A belt drive on the end of our waterjet machine needs a guard against fingers and spray. It goes on an upright aluminium plate. Datum: the large pulley's axis on the plate's outer face. The plate reaches 80 mm forward, 290 back, 270 up and 250 down.

The large pulley is 99 mm across; the small one is 95 back and 67 up. Shafts and pulleys stand out up to 40 mm. The guard should also cover the plate's screw recesses, which reach 231 back, 173 up and 138 down. M5 threads, 10 deep, are ready at 15 forward and 215 back, each at 256 up and 236 down.

People walk past this end, so no sharp edges please. It comes off for belt changes. 40 a year.

Forty a year is too few for an injection mould and plenty for a vacuum-forming plug, so this is one shell of 2 mm ABS. It is 70 mm deep. The shafts need 40, so they stay well clear of the inside.

The body is 320 x 470 mm, wide enough for the large pulley in front and all the screw recesses behind. A flat rim runs round it, 10 mm wide at the sides and 20 mm at top and bottom, where four 5.5 mm holes meet the M5 threads. The outside, 340 x 510, stays within the plate.

Forming sets the details. The sides lean in by 3 degrees so that the shell leaves the plug, and the lower end slopes by 25 mm over the depth. The front is crowned to a radius of 1500 mm, since a flat panel this size in 2 mm sheet would drum. Upright corners have an inside radius of 22 mm, which limits thinning and keeps the body blunt. The rim's corners are square and lie inside the plate's outline; their edges are broken by hand after trimming.

The part in FreeCAD (millimetres):

```python
"""Belt hood. Origin on the plate's outer face, 45 mm behind the large pulley's axis; x runs forward, y up and z out from the plate."""

import math
import FreeCAD as App
import Part
from FreeCAD import Vector

HOOD_WALL, HOOD_DRAFT = 2, 3


class BELT_HOOD:
    w = (-215, 105)
    v = (-225, 245)
    deep = 70
    crown = 1500
    corner = 22
    chin = 25
    rim = (10, 20)
    screws = (-170, 60)


CLEAR = {3: 3.4, 4: 4.5, 5: 5.5, 6: 6.6, 8: 9, 12: 13.5, 16: 18, 20: 22}


def hood_screws(h):
    return [(w, v) for w in h.screws for v in (h.v[0] - h.rim[1] / 2 - 1, h.v[1] + h.rim[1] / 2 + 1)]


def hood_plan(h, grow, mid, half, deep):
    """The drafted section across the hood, with its crowned top and round corners, at y = -400."""
    draft = math.radians(HOOD_DRAFT)
    crown, corner = h.crown + grow, h.corner + grow
    axis_z = deep - crown

    # centre of the corner's arc, tangent to the drafted side and to the crown
    d = half * math.cos(draft) - axis_z * math.sin(draft) - corner
    t = math.sqrt((crown - corner) ** 2 - d ** 2)
    cx = d * math.cos(draft) - t * math.sin(draft)
    cz = d * math.sin(draft) + t * math.cos(draft)
    end = math.atan2(cz, cx)
    arc = [(cx + corner * math.cos(a), axis_z + cz + corner * math.sin(a)) for a in (draft, (draft + end) / 2, end)]
    right = [Vector(mid + x, -400, z) for x, z in arc]
    left = [Vector(mid - x, -400, z) for x, z in arc]

    foot_left, foot_right = Vector(mid - half, -400, 0), Vector(mid + half, -400, 0)
    return Part.Face(Part.Wire([
        Part.LineSegment(foot_left, foot_right).toShape(),
        Part.LineSegment(foot_right, right[0]).toShape(),
        Part.Arc(right[0], right[1], right[2]).toShape(),
        Part.Arc(right[2], Vector(mid, -400, deep), left[2]).toShape(),
        Part.Arc(left[2], left[1], left[0]).toShape(),
        Part.LineSegment(left[0], foot_left).toShape(),
    ]))


def hood_body(h, grow, rim):
    """The solid under a formed hood's inside (grow = 0) or outside, standing on a rim of that thickness."""
    slope, deep = math.tan(math.radians(HOOD_DRAFT)), h.deep - HOOD_WALL + grow
    mid, half = sum(h.w) / 2, (h.w[1] - h.w[0]) / 2 - HOOD_WALL + grow
    low, high = h.v[0] + (HOOD_WALL - grow) * math.hypot(1, h.chin / h.deep), h.v[1] - HOOD_WALL + grow

    body = hood_plan(h, grow, mid, half, deep).extrude(Vector(0, 800, 0))
    side = [(low, 0), (high, 0), (high - 2 * deep * slope, 2 * deep), (low + 2 * deep * h.chin / h.deep, 2 * deep), (low, 0)]
    profile = Part.Face(Part.makePolygon([Vector(-400, y, z) for y, z in side]))
    body = body.common(profile.extrude(Vector(800, 0, 0))).Solids[0]

    ends = [f for f in body.Faces if abs(f.normalAt(0, 0).y) > 0.5]
    body = body.makeFillet(5 + grow, [e for f in ends for e in f.Edges if e.CenterOfMass.z > 1])

    if rim:
        plate = Part.makeBox(
            h.w[1] - h.w[0] + 2 * h.rim[0],
            h.v[1] - h.v[0] + 2 * h.rim[1],
            rim,
            Vector(h.w[0] - h.rim[0], h.v[0] - h.rim[1], 0),
        )
        body = body.fuse(plate).removeSplitter().Solids[0]
        # the hood's foot on top of the rim
        foot = [
            e for e in body.Edges
            if all(abs(p.Z - rim) < 0.01 and h.w[0] - 1 < p.X < h.w[1] + 1 for p in e.Vertexes)
        ]
        body = body.makeFillet(1, foot)
    return body


h = BELT_HOOD

shell = hood_body(h, HOOD_WALL, HOOD_WALL).cut(hood_body(h, 0, 0))
holes = [Part.makeCylinder(CLEAR[5] / 2, HOOD_WALL, Vector(x, y, 0)) for x, y in hood_screws(h)]
shell = shell.cut(Part.makeCompound(holes))

result = shell
Part.show(result)
```
